Needed: 60 pinions a year to turn a large table through an internal ring gear. The ring has 300 teeth, module 6, 20°, with tooth spaces 0.14 mm wide of nominal. The ratio is 300:33 and the total backlash 0.22 mm.

Heights are from the shaft's head, on which the pinion stands. The ring's teeth reach from 3.5 to 57.5 mm. The shaft seat is 75.06 mm in diameter, with a 20 x 12 key that stands 4.5 mm proud. A sealed 6314 bearing sits on the shaft with its underside at 97 mm. The pinion must support its inner ring, 95 mm across, and not touch the seal.

Braking puts 1.2 kN m on the pinion, an emergency stop about 3.2 kN m. The pinion is lowered into mesh from above, with the ring already in place. Grease lubrication.

With 33 teeth of module 6, the pinion is 210 mm over its tips. The teeth are 60 mm wide and overlap the ring's 54 mm at both ends. They are 0.08 mm thinner than nominal, which with the ring's 0.14 makes the backlash. Straight flanks would bear on the ends of the ring's teeth when the shaft bends, so they are crowned 0.02 mm in hobbing. The crown is ordered with the tooth data; the program draws the flanks straight.

An emergency stop puts 3.2 / 0.099 = 32 kN on the teeth, about 250 MPa at the root with a form factor of 2.5. Case-hardened 16MnCr5 carries that, and its hard flanks resist wear in grease. The blank is turned, hobbed, broached, hardened and ground in the bore.

The 75 mm bore is shrunk on with 0.06 mm of interference; a keyway 4.9 mm deep backs up the fit. A 120 mm hub carries on up to the bearing. Its last 2 mm narrow to a 94 mm nose, which meets only the inner ring. The lower tips are chamfered 2 mm to find the ring's teeth.

CAD program (CadQuery, mm):

```python
"""Pinion."""

import math
import cadquery as cq

LEAD_IN = 1
MODULE = 6
PINION_TEETH = 33
PINION_PLAY = 0.08
HOB_FILLET = [(0, 0.3), (0.15, 0.08), (0.45, 0)]
PINION_W = 60
PINION_L = 97
PINION_BORE = 75
HUB_D = 120
HUB_R = 4
TOOTH_LEAD = 2
HUB_NOSE, HUB_RELIEF = 94, 2  # abutment for a sealed 6314: the hub meets the inner ring only, and stands back from the seal
KEY_W = 20
KEY_HUB = 4.9
KEY_R = 0.6


def polar(r, angle):
    return r * math.cos(math.radians(angle)), r * math.sin(math.radians(angle))


def revolved(points):
    """An outline of (radius, height) points, revolved about Z."""
    return cq.Workplane("XZ").polyline(points).close().revolve(360, (0, 0, 0), (0, 1, 0))


def gear_outline(module, teeth, thinner, rounded, addendum=1.0, dedendum=1.25, steps=5):
    """Involute teeth of 20 degrees, the first on +X; rounded: three points of the root's rounding, up from the root and out from the flank, in modules."""
    pitch = module * teeth / 2
    base, tip, root = pitch * math.cos(math.radians(20)), pitch + addendum * module, pitch - dedendum * module

    def half(r):
        involute = [math.tan(a) - a for a in (math.radians(20), math.acos(min(base / r, 1)))]
        return math.degrees((math.pi * module / 2 - thinner) / (2 * pitch) + involute[0] - involute[1])

    foot = [(r, half(r) + math.degrees(out * module / r)) for up, out in rounded for r in [root + up * module]]
    start = foot[-1][0]
    radii = [start + (tip - start) * k / (steps - 1) for k in range(steps)]
    side = foot + [(r, half(r)) for r in radii[1:]]  # from the root to the tip, two points to each arc

    outline = cq.Workplane("XY").moveTo(*polar(root, -foot[0][1]))
    for k in range(teeth):
        at, following = 360 * k / teeth, 360 * (k + 1) / teeth
        points = [polar(r, at - a) for r, a in side[1:]]
        points += [polar(tip, at)]
        points += [polar(r, at + a) for r, a in reversed(side)]
        points += [polar(root, (at + following) / 2), polar(root, following - foot[0][1])]
        for middle, end in zip(points[::2], points[1::2]):
            outline = outline.threePointArc(middle, end)
    return outline.close()


r, hub, tip = PINION_BORE / 2, HUB_D / 2, MODULE * (PINION_TEETH / 2 + 1)
nose, relieved = HUB_NOSE / 2, PINION_L - HUB_RELIEF

pinion = gear_outline(MODULE, PINION_TEETH, PINION_PLAY, HOB_FILLET).extrude(PINION_W)  # the flanks are crowned 0.02 in hobbing; drawn straight
pinion = pinion.cut(revolved([(tip - TOOTH_LEAD - 1, -1), (tip + 1, -1), (tip + 1, TOOTH_LEAD + 1)]))  # the teeth are lowered into mesh
pinion = pinion.union(revolved([(0, PINION_W), (hub, PINION_W), (hub, relieved - LEAD_IN), (hub - LEAD_IN, relieved), (nose + HUB_RELIEF, relieved), (nose, PINION_L), (0, PINION_L)]))
pinion = (
    pinion.edges("%CIRCLE")
    .filter(lambda e: abs(e.radius() - hub) < 0.01)
    .sort(lambda e: e.Center().z)[0]
    .fillet(HUB_R)
)
pinion = pinion.cut(revolved([(0, 0), (r + LEAD_IN, 0), (r, LEAD_IN), (r, PINION_L - LEAD_IN), (r + LEAD_IN, PINION_L), (0, PINION_L)]))

keyway = (
    cq.Workplane("XY")
    .box(r + KEY_HUB, KEY_W, PINION_L, centered=(False, True, False))
    .edges("|Z")
    .fillet(KEY_R)
)

result = pinion.cut(keyway)
```
